- Axle of a toy dog's foot roller. It also ties the foot's cap to the leg for good, so that no small part can come out.
- 400,000 needed a year.
- Datum: the leg's inner face, z = 0, with the axle along z.
- Leg: hole 2.05, with a recess 3.6 across and 0.6 deep at z = 0. Plush is glued over this face, so nothing may stand out.
- Roller: nylon bore 2.2, 8 long, running between z = 3.2 and 11.6.
- Cap: hole 2.05, outer face at z = 15.2 on a boss about 4.6 across. Plush passes at z = 15.8.
- Both leg and cap are ABS, and must not crack when the foot is closed.
- Load: 90 N pulling the cap off the leg.

The axle has to go in from one side and then hold both ends. A semi-tubular rivet does that with one piece, and its hollow tail rolls over with little force, which spares the ABS.

It is cold headed from soft C10C wire, which heads and rolls without cracking and is quick at 400,000 a year.

The shank is 2 mm, smooth for the roller. The head is 3.4 mm across and 0.6 mm thick, so it lies flush in its recess. The tail has a 1.3 mm hollow that leaves a 0.35 mm wall. Rolled over, its rim is 3 mm across and ends at z = 15.55, short of the plush.

At the hollow the section is π/4 x (2² - 1.3²) = 1.8 mm², so 90 N gives 50 MPa, well within soft steel. Whether the rim or the ABS boss yields first is to be tested.

The model, in CadQuery:

```python
"""Roller rivet. The roller's axle. Its rim is rolled over the foot cap, and ties the cap to the leg."""

import cadquery as cq

PLAY = 0.1
SHAFT_D = 2
FOOT_PIN_L = 12.6
RIVET_HEAD = (3.4, 0.6)
RIVET_RIM = (3, 0.35)
RIVET_HOLLOW = (1.3, 1)


def turned(profile):
    """A profile of (radius, z), revolved about z."""
    return cq.Workplane("XZ").polyline(profile).close().revolve(360, (0, 0), (0, 1))


FOOT_PIN_X = 1.2
CAP_BOSS_X = FOOT_PIN_X + FOOT_PIN_L + 2 * PLAY + 1.2


def rivet_profile(tail):
    """A semi-tubular rivet as (radius, z), with its head's top on z = 0; the tail runs from the shank round to the hollow."""
    (head, seat), (hollow, deep) = RIVET_HEAD, RIVET_HOLLOW
    return [(0, 0), (head / 2 - 0.2, 0), (head / 2, 0.2), (head / 2, seat), (SHAFT_D / 2, seat), *tail, (hollow / 2, CAP_BOSS_X - deep), (0, CAP_BOSS_X - deep)]


rim, high = RIVET_RIM
rivet = turned(rivet_profile([(SHAFT_D / 2, CAP_BOSS_X), (rim / 2, CAP_BOSS_X), (rim / 2, CAP_BOSS_X + high), (RIVET_HOLLOW[0] / 2, CAP_BOSS_X + high)]))
rivet = rivet.faces(">Z").edges().fillet(0.25)

result = rivet
```
